- Job: the cross-beam of a mountainboard's driven axle. It carries two stub axles, two gear cases and the springs of a bracket that leans 20° each way.
- Datum: middle of the axle line; x along the axle, y along the steering pin, z toward the deck.
- Stub axles: 12 mm diameter, 52 mm long inside the beam; their collars seat at x = ±140.
- Gear-case hubs: bore 20.1 mm square with R4 corners, over x = 111 to 140 on each side. Each passes 15 N m about x.
- Steering pin: 8 mm, along y at z = 19, in bushes of 10 mm with 1 mm flanges. The bracket's legs face the beam at y = −11.1 and y = 49.1.
- Springs: 28 mm across, at x = ±41, y = 19. Their seats lie at z = −5 and have M5 threads facing down.
- Load: 900 N upward at x = ±171.5, tilted 35° from z along y. The bracket's thrust along the pin is 1,030 N.
- Mud, stones and daily hosing. 200 a year.

The hubs fix the arms: 20 mm square with R4 corners. The axles go into reamed bores 53 mm deep, and a set screw from below at x = 103 pins each one. There the load gives 900 N × 68.5 mm = 62 N m, about 75 MPa at the corners of what bore and screw hole leave, with the load's tilt and before the notch effect. 7075-T6 has ample margin for that.

Between the arms the beam opens into a tray. A 5 mm floor puts the spring seats at z = −5 and its underside flush with the arms. Walls 6 mm thick at front and rear hold the pin's bushes. Their outer faces lie at y = −10 and 48, which leaves each 1 mm flange 0.1 mm of play. The front wall sweeps up from both arms to the pin; the rear one is a gable, round about the pin. Windows in walls and floor save mass. The slanting edges of the floor's two front windows pass 15.1 mm from the springs' centres, which leaves the floor whole over a disc 29 mm across round each centre. Larger windows, with these edges at 10.4 mm, would let up to 3.6 mm of each seat's 14 mm radius hang free. The seats are plastic with a 2 mm flange, which could break there when a hard blow closes the coils.

At 200 a year it is milled from a block, and the axle bores are drilled and reamed in a jig.

The model, in build123d:

```python
"""Hanger."""

from math import acos, atan2, cos, hypot, sin, sqrt
from build123d import *

CLEAR = {2.5: 2.7, 3: 3.4, 4: 4.5, 5: 5.3}
SINK_D = 11.2
BUSH_D = 10
LEAD_IN = 0.4
TRUCK_WIDTH = 406
KINGPIN_Z = 19
SPRING_X, SPRING_Y = 41, 19
HANGER_END, ARM, ARM_R = 140, 20, 4
HANGER_FRONT, HANGER_REAR, HANGER_WALL = -ARM / 2, 48, 6
FLOOR_T = 5
FLOOR_TOP = FLOOR_T - ARM / 2
FLARE_X = 108  # ridge and rear edge leave the square arm here
CROWN = (22, 31)  # where the ridge's hollow sweep turns into its crown
REAR_HALF, REAR_CORNER_R = 42, 5
BOWL_R, BOWL_BLEND_R = 25, 10  # room round each spring
REAR_FOOT, REAR_BOSS_R, REAR_FOOT_R = 34, 11, 6
FRONT_WINDOW = [(10, -4, 3.5), (47, -4, 3.5), (47, 6.5, 3.5), (19, 16, 8), (10, 16, 3.5)]
REAR_WINDOW = [(5, -2, 2.6), (27, -2, 2.6), (15, 8, 2.6), (5, 8, 2.6)]
FLOOR_WINDOW = [(6, -2, 3.2), (42, -2, 3.2), (25, 13, 20), (6, 14, 3.2)]  # passes 15.1 from the spring's centre: the floor backs the whole seat
FLOOR_SLOT = [(6, 28, 3.2), (30, 29, 3.2), (29, 36, 3.2), (6, 37, 3.2)]
AXLE_SCREW_X = 103
AXLE_D = 12
AXLE_BORE_DEPTH = 53
UNDER_TOP = (Align.CENTER, Align.CENTER, Align.MAX)
FLIP, TO_FRONT, TO_REAR = Rot(180, 0, 0), Rot(90, 0, 0), Rot(-90, 0, 0)
SPRING_SEATS = [(side * SPRING_X, SPRING_Y) for side in (-1, 1)]


def rounded(corners):
    """A polygon of (x, y, corner radius)."""
    with BuildSketch() as shape:
        Polygon(*[corner[:2] for corner in corners], align=None)
        for x, y, r in corners:
            if r:
                fillet(shape.vertices().sort_by_distance((x, y, 0))[0], r)
    return shape.sketch


def symmetric(half):
    """The outline whose right half is given."""
    return rounded(half + [(-x, y, r) for x, y, r in reversed(half) if x])


def pair(right):
    """An outline and its mirror image."""
    with BuildSketch() as both:
        add(rounded(right))
        mirror(about=Plane.YZ)
    return both.sketch


def tangent_point(point, centre_y, r, side):
    """Where a line from the point touches a circle on the y axis."""
    x, y = point[0], point[1] - centre_y
    angle = atan2(y, x) + side * acos(r / hypot(x, y))
    return (r * cos(angle), centre_y + r * sin(angle))


def hanger_plan():
    with BuildSketch() as plan:
        with BuildLine():
            Polyline((0, HANGER_FRONT), (HANGER_END, HANGER_FRONT), (HANGER_END, ARM / 2), (FLARE_X, ARM / 2))
            TangentArc((FLARE_X, ARM / 2), (REAR_HALF, HANGER_REAR), tangent=(-1, 0))
            Line((REAR_HALF, HANGER_REAR), (0, HANGER_REAR))
            mirror(about=Plane.YZ)
        make_face()
        fillet([v for v in plan.vertices().group_by(Axis.Y)[-1] if abs(v.X) > 1], REAR_CORNER_R)
    return plan.sketch


def hanger_front():
    """The front wall: a ridge that sweeps up from both arms to the kingpin."""
    with BuildSketch() as front:
        with BuildLine():
            Polyline((-FLARE_X, ARM / 2), (-HANGER_END, ARM / 2), (-HANGER_END, -ARM / 2), (HANGER_END, -ARM / 2), (HANGER_END, ARM / 2), (FLARE_X, ARM / 2))
            sweep_up = TangentArc((FLARE_X, ARM / 2), CROWN, tangent=(-1, 0))
            TangentArc(CROWN, (-CROWN[0], CROWN[1]), tangent=sweep_up % 1)
            mirror(sweep_up, Plane.YZ)
        make_face()
    return front.sketch


def hanger_rear():
    """The rear wall: a gable on the floor, round about the kingpin."""
    x, z = tangent_point((REAR_FOOT, FLOOR_TOP), KINGPIN_Z, REAR_BOSS_R, 1)
    toe = REAR_FOOT + REAR_FOOT_R / 2
    with BuildSketch() as rear:
        add(symmetric([(toe, FLOOR_TOP - 0.5, 0), (toe, FLOOR_TOP, 0), (REAR_FOOT, FLOOR_TOP, REAR_FOOT_R), (x, z, 0)]))
        with Locations((0, KINGPIN_Z)):
            Circle(REAR_BOSS_R)
    return rear.sketch


def hanger_hollow():
    """All that is cut down to the floor: a bowl round the springs, and the web behind the arms."""
    wall = HANGER_FRONT + HANGER_WALL
    with BuildSketch() as hollow:
        with Locations((0, wall)):
            Rectangle(2 * (SPRING_X + sqrt(BOWL_R**2 - (SPRING_Y - wall) ** 2)), ARM, align=(Align.CENTER, Align.MIN))
        with Locations(*SPRING_SEATS):
            Circle(BOWL_R)
        with Locations((0, ARM / 2)):
            Rectangle(TRUCK_WIDTH, 2 * HANGER_REAR, align=(Align.CENTER, Align.MIN))
        with Locations((0, wall)):
            Rectangle(TRUCK_WIDTH, ARM, align=(Align.CENTER, Align.MAX), mode=Mode.SUBTRACT)
        fillet(hollow.vertices().group_by(Axis.Y)[0], BOWL_BLEND_R)
    return hollow.sketch


with BuildPart() as hanger:
    with BuildSketch(Plane.XY.offset(-ARM / 2)):
        add(hanger_plan())
    extrude(amount=ARM)
    with BuildSketch(Plane.XZ.offset(-HANGER_FRONT)):
        add(hanger_front())
    extrude(amount=-HANGER_WALL)
    long_edges = hanger.edges().filter_by(lambda e: e.bounding_box().size.X > 1)
    fillet(long_edges.filter_by(lambda e: e.center().Y < HANGER_FRONT + 0.01 or e.center().Y > ARM / 2 - 0.01 and e.center().Z < 0), ARM_R)
    with BuildSketch(Plane.XY.offset(FLOOR_TOP)):
        add(hanger_hollow())
    extrude(amount=ARM, mode=Mode.SUBTRACT)
    with BuildSketch(Plane.YZ):  # the arms' upper rear edge
        with Locations((ARM / 2 - ARM_R, ARM / 2 - ARM_R)):
            Rectangle(ARM, ARM, align=Align.MIN)
            Circle(ARM_R, mode=Mode.SUBTRACT)
    extrude(amount=HANGER_END, both=True, mode=Mode.SUBTRACT)
    with BuildSketch(Plane.XZ.offset(-HANGER_REAR)):
        add(hanger_rear())
        add(pair(REAR_WINDOW), mode=Mode.SUBTRACT)
    extrude(amount=HANGER_WALL)
    with BuildSketch(Plane.XZ.offset(-HANGER_FRONT)):
        add(pair(FRONT_WINDOW))
    extrude(amount=-HANGER_WALL, mode=Mode.SUBTRACT)
    with BuildSketch(Plane.XY.offset(FLOOR_TOP)):
        add(pair(FLOOR_WINDOW))
        add(pair(FLOOR_SLOT))
    extrude(amount=-FLOOR_T, mode=Mode.SUBTRACT)
    with Locations(Pos(0, HANGER_FRONT, KINGPIN_Z) * TO_FRONT, Pos(0, HANGER_REAR, KINGPIN_Z) * TO_REAR):
        CounterSinkHole(BUSH_D / 2, BUSH_D / 2 + LEAD_IN, 2 * HANGER_WALL, 90)
    with Locations(*[Pos(x, y, -ARM / 2) * FLIP for x, y in SPRING_SEATS]):
        CounterSinkHole(CLEAR[5] / 2, SINK_D / 2, FLOOR_T, 90)
    for side in (-1, 1):
        with Locations(Pos(side * HANGER_END, 0, 0) * Rot(0, side * 90, 0)):
            CounterSinkHole(AXLE_D / 2, AXLE_D / 2 + LEAD_IN, AXLE_BORE_DEPTH, 90)
        with Locations((side * AXLE_SCREW_X, 0, 0)):
            Cylinder(4 / 2, ARM, align=UNDER_TOP, mode=Mode.SUBTRACT)

result = hanger.part
```
